The head of our mixer runs round a 4 mm circle at up to 3,200 rpm without turning. I need the small crank that supports it; three of them work in parallel with a driven crank of 2 mm throw, so yours must match that.

Each crank joins two 686 bearings (6 mm bore, 13 outside, 5 wide). The lower one sits in an iron block with its top face at z 0. The upper one sits in the head with its underside at z 13, and its axis is 2 mm off the lower one's. Both inner rings have to be held endwise. Below the lower bearing there is a 10 mm hole for access; the upper is open from above.

The driven crank takes the side load. Yours takes thrust: up to 150 N, down or up, as a loaded head tries to tilt at every turn. Between the bearings keep within 11 mm of the lower axis, as a counterweight passes there. That makes 30,000 a year.

All three cranks must have one throw and one length, so I turn them from free-cutting steel bar: body and lower journal on centre, then the upper pin in off-centre jaws with a stop on the lower shoulder.

The body is 13 mm across and 11 long. That is just enough to contain the offset shoulder, which reaches 2 + 4 = 6 mm from the axis. An 8 mm shoulder, 1 mm high, at each end bears on the inner ring and keeps the body off the outer one. Together they give the 13 mm between bearings.

The journals are 5.99 mm, an easy slide into the rings. They are 4.7 mm long against a 5 mm ring, so a washer clamps the ring and not the journal's end. An M4 thread, 7 mm deep, takes the screw at each end. Round it 1 mm of wall is left, and 150 N there is about 10 MPa, plus at most 18 MPa of bending from the 2 mm offset.

The model, in build123d:

```python
"""Idler."""

import math
from functools import cache
from build123d import *

THROW = 2  # half the orbit
HUB_H = 11
CRANK_GAP = 1
LEAD_IN = 0.4
IDLER_BEARING = (6, 13)
BEARING_W = 5
PIN_PLAY = 0.01
IDLER_D = 13
SHOULDER_D = 8
JOURNAL_L = BEARING_W - 0.3
PITCH, TAP_ROOM = {3: 0.5, 4: 0.7}, 2  # coarse threads, and the pitches drilled below a tap
IDLER_TAP = 7
FLIP = Rot(X=180)
UP = (Align.CENTER, Align.CENTER, Align.MIN)
DOWN = (Align.CENTER, Align.CENTER, Align.MAX)


def slope(angle):
    return math.tan(math.radians(angle))


def turned(*points, mode=Mode.ADD):
    """Revolves an outline of (r, z) points about Z."""
    return add(Solid.revolve(Face(Wire.make_polygon([(r, 0, z) for r, z in points])), 360, Axis.Z), mode=mode)


def drilled(d, depth):
    """A blind hole, down from z = 0, that ends in the drill's point."""
    turned((0, 0), (d / 2, 0), (d / 2, -depth), (0, -depth - d / 2 * slope(31)), mode=Mode.SUBTRACT)


def tapped(size, depth):
    """A metric thread in its tap drill's hole."""
    Cylinder(size / 2, depth, align=DOWN, mode=Mode.SUBTRACT)
    drilled(size - PITCH[size], depth + TAP_ROOM * PITCH[size])


@cache
def make_idler():
    """Crank with the driven crank's throw. Three of them keep the head parallel, and carry its thrust and tilt to the iron block.
    Here z 0 is the underside of the 13 mm body, 1 mm above the block's top face."""
    r = (IDLER_BEARING[0] - PIN_PLAY) / 2
    with BuildPart() as idler:
        Cylinder(IDLER_D / 2, HUB_H, align=UP)
        with Locations(FLIP, Pos(0, THROW, HUB_H)):
            end = CRANK_GAP + JOURNAL_L
            turned((0, 0), (SHOULDER_D / 2, 0), (SHOULDER_D / 2, CRANK_GAP), (r, CRANK_GAP), (r, end - LEAD_IN), (r - LEAD_IN, end), (0, end))
            with Locations((0, 0, end)):
                tapped(4, IDLER_TAP)
    return idler.part


result = make_idler()
```
